Two joints of a robot arm are driven by a toothed belt from a servo motor to the hollow input shaft of a reducer. This part carries the belt on the reducer's side.

- Shaft end: hub 53.96 mm in diameter and 6.6 mm long, with a 36 mm bore and six M4 threads on a 45 mm circle.
- A fixed cable tube, 34.4 mm outside, comes out through the bore and must stay clear.
- Belt: HTD 5M, 9 mm wide. Its middle runs 3 mm beyond the hub's end face.
- The motor's pulley has 30 teeth and flanges that let the belt wander 1 mm each way. The reduction wanted is 1.467.
- Speed 3,000 rpm; torque up to 10.5 N m at the motor's peak.
- Dry, closed housing. 200 a year.

The reduction fixes the teeth: 30 x 1.467 = 44, which gives 68.9 mm over the tips. I turn the blank from 6061-T6, drill it and mill the grooves, since 200 a year doesn't pay for a special tool.

The belt's middle lies close to the hub's end, so the pulley reaches back over the hub. A 54 mm recess, 3 mm deep, centres it there with 0.04 mm of play. About 5 mm of metal remains between the recess and the groove roots. The other 9 mm of the 12 mm face is a solid web, clamped by six M4 screws. At 2 kN each and a friction of 0.15 they hold 1.8 kN; 10.5 N m at 22.5 mm radius needs 0.47 kN.

The face is 1.5 mm wider than the belt on each side, which covers its 1 mm of wander, so this pulley needs no flanges. The bore is 36 mm, like the shaft's, and clears the cable tube by 0.8 mm all round.

CAD program (build123d, mm):

```python
"""Pulley 32."""

import math
from collections import namedtuple
from functools import cache
from build123d import *

PITCH = {3: 0.5, 4: 0.7, 5: 0.8, 6: 1, 8: 1.25, 10: 1.5, 12: 1.75, 16: 1.5}
CLEAR = {3: 3.4, 4: 4.5, 5: 5.5, 6: 6.6, 8: 9, 10: 11, 12: 13.5}
THICK = 4.76
HEAVY = 6.35
Holes = namedtuple("Holes", "plane spots d depth kind", defaults=["plain"])


def polar(radius, angle):
    return radius * math.cos(math.radians(angle)), radius * math.sin(math.radians(angle))


def bolt_circle(diameter, count, start=0):
    return [polar(diameter / 2, start + k * 360 / count) for k in range(count)]


def facing_back(plane, z):
    return Plane(plane.offset(z).origin, plane.x_dir, -plane.z_dir)


Unit = namedtuple("Unit", "flange thick circle count screw body depth face tail bore shaft output out_circle out_count out_screw hub hub_circle hub_screw")
SIZE_32 = Unit(147, 11, 132, 12, 5, 115, 32.5, 25, -39.5, 36, 44, 97, 72, 12, 5, 54, 45, 4)
SIZE_25 = Unit(115, 9, 102, 12, 4, 90, 27.5, 21, -33.5, 29, 35, 76, 57, 12, 4, 42, 35.5, 3)
SIZE_17 = Unit(84, 7, 74, 12, 3, 64, 28.5, 20, -35.5, 19, 24, 54, 40, 12, 3, 32, 25.5, 3)
Motor = namedtuple("Motor", "square length flange cap pilot circle count screw shaft reach key")
MOTOR_750 = Motor(80, 122, 8, 24, 70, 90, 4, 5, 19, 35, 6)
MOTOR_400 = Motor(60, 118, 8, 24, 50, 70, 4, 5, 14, 30, 5)
MOTOR_100 = Motor(40, 90, 5, 22, 30, 46, 2, 4, 8, 20, 3)
Belt = namedtuple("Belt", "pitch width back land groove depth tip face flange hub motor_gap")
HTD_5M = Belt(5, 9, 1.17, 0.57, 3.12, 2.16, 0.48, 12, 1.5, 8, 21)
HTD_3M = Belt(3, 6, 0.84, 0.38, 1.82, 1.28, 0.3, 9, 1, 6, 15)
PULLEY_RECESS, PULLEY_FLANGE = 3, (63, 0.91)  # the long J3 belt runs between flanges on both pulleys
Stage = namedtuple("Stage", "unit motor belt small large teeth neck plate")
STAGE = {"J1": Stage(SIZE_32, MOTOR_750, HTD_5M, 30, 44, 66, 0, HEAVY),
         "J3": Stage(SIZE_25, MOTOR_400, HTD_5M, 24, 36, 178, 21, HEAVY),
         "J4": Stage(SIZE_17, MOTOR_100, HTD_3M, 30, 40, 60, 0, THICK),
         "J5": Stage(SIZE_17, MOTOR_100, HTD_3M, 30, 40, 106, 0, THICK)}
STAGE["J2"] = STAGE["J1"]


def pitch_radius(belt, teeth):
    return teeth * belt.pitch / (2 * math.pi)


def outline(points):
    """A closed sketch through (x, y) or, with a rounded corner, (x, y, radius)."""
    turn = sum(a[0] * b[1] - a[1] * b[0] for a, b in zip(points, [*points[1:], points[0]]))
    with BuildSketch() as sketch:
        Polygon(*[p[:2] for p in (points if turn > 0 else points[::-1])], align=None)
        for x, y, radius in (p for p in points if len(p) == 3):
            fillet(sketch.vertices().sort_by_distance((x, y))[0], radius)
    return sketch.sketch


def turned(points):
    """A body of revolution about z, from its section (radius, z)."""
    with BuildPart() as body:
        revolve(Plane.XZ * outline(points), Axis.Z)
    return body.part


def lathed(section):
    """A turned piece from its (outside, inside), each listed from low z to high z."""
    outside, inside = section
    return turned([*outside, *reversed(inside or [(0, outside[0][1]), (0, outside[-1][1])])])


def drill_depth(holes):
    return holes.depth + (2 * PITCH[holes.d] if holes.kind == "tap" else 0)


def drill(*patterns):
    """Sinks hole patterns into the part that is being built; a blind thread has its tap drill below it."""
    down = (Align.CENTER, Align.CENTER, Align.MAX)
    for holes in patterns:
        with Locations(*places(holes)):
            Cylinder(holes.d / 2, holes.depth, align=down, mode=Mode.SUBTRACT)
            if holes.kind == "tap":
                Cylinder((holes.d - PITCH[holes.d]) / 2, drill_depth(holes), align=down, mode=Mode.SUBTRACT)


def places(holes, lift=0):
    return [holes.plane.location * Pos(x, y, lift) for x, y in holes.spots]


def groove_flank(belt, teeth):
    """Half of the groove on the x axis: its floor, where the tip's radius begins, and where that meets the outside."""
    outside, r = pitch_radius(belt, teeth) - belt.land, belt.groove / 2
    centre, crest, apart = outside - belt.depth + r, outside - belt.tip, r + belt.tip
    angle = math.degrees(math.acos((centre ** 2 + crest ** 2 - apart ** 2) / (2 * centre * crest)))
    x, y = polar(crest, angle)
    return (centre - r, 0), (centre + (x - centre) * r / apart, y * r / apart), polar(outside, angle)


@cache
def toothed(belt, teeth):
    floor, (x, y), (u, v) = groove_flank(belt, teeth)
    angle = math.degrees(math.atan2(v, u))
    with BuildLine() as tooth:
        RadiusArc((u, -v), (x, -y), -belt.tip)
        ThreePointArc((x, -y), floor, (x, y))
        RadiusArc((x, y), (u, v), -belt.tip)
        CenterArc((0, 0), math.hypot(u, v), angle, 360 / teeth - 2 * angle)
    return Face(Wire([edge.rotate(Axis.Z, k * 360 / teeth) for k in range(teeth) for edge in tooth.edges()]))


def pulley_section(stage):
    """The unit's input ends on z = 0."""
    unit, belt = stage.unit, stage.belt
    tip, low, hub = pitch_radius(belt, stage.large) - belt.land, PULLEY_RECESS - stage.neck - belt.face, unit.hub / 2
    rim, high = PULLEY_FLANGE[0] / 2, low + belt.face
    neck = [(tip, high), (rim, high), (rim, high + belt.flange), (hub + 3, high + belt.flange), (hub + 3, PULLEY_RECESS)] if stage.neck else [(tip, PULLEY_RECESS)]
    return [(tip, low), *neck], [(unit.bore / 2, low), (unit.bore / 2, 0), (hub, 0), (hub, PULLEY_RECESS - 0.3), (hub + 0.3, PULLEY_RECESS)]


def pulley_holes(stage):
    grip = stage.neck + stage.belt.face - PULLEY_RECESS
    return Holes(facing_back(Plane.XY, -grip), bolt_circle(stage.unit.hub_circle, 6), CLEAR[stage.unit.hub_screw], grip)


stage = STAGE["J1"]

with BuildPart() as pulley:
    add(lathed(pulley_section(stage)))
    with BuildSketch(Plane.XY.offset(-pulley_holes(stage).depth)):
        Circle(pitch_radius(stage.belt, stage.large))
        add(toothed(stage.belt, stage.large), mode=Mode.SUBTRACT)
    extrude(amount=stage.belt.face, mode=Mode.SUBTRACT)
    drill(pulley_holes(stage))

result = pulley.part
```
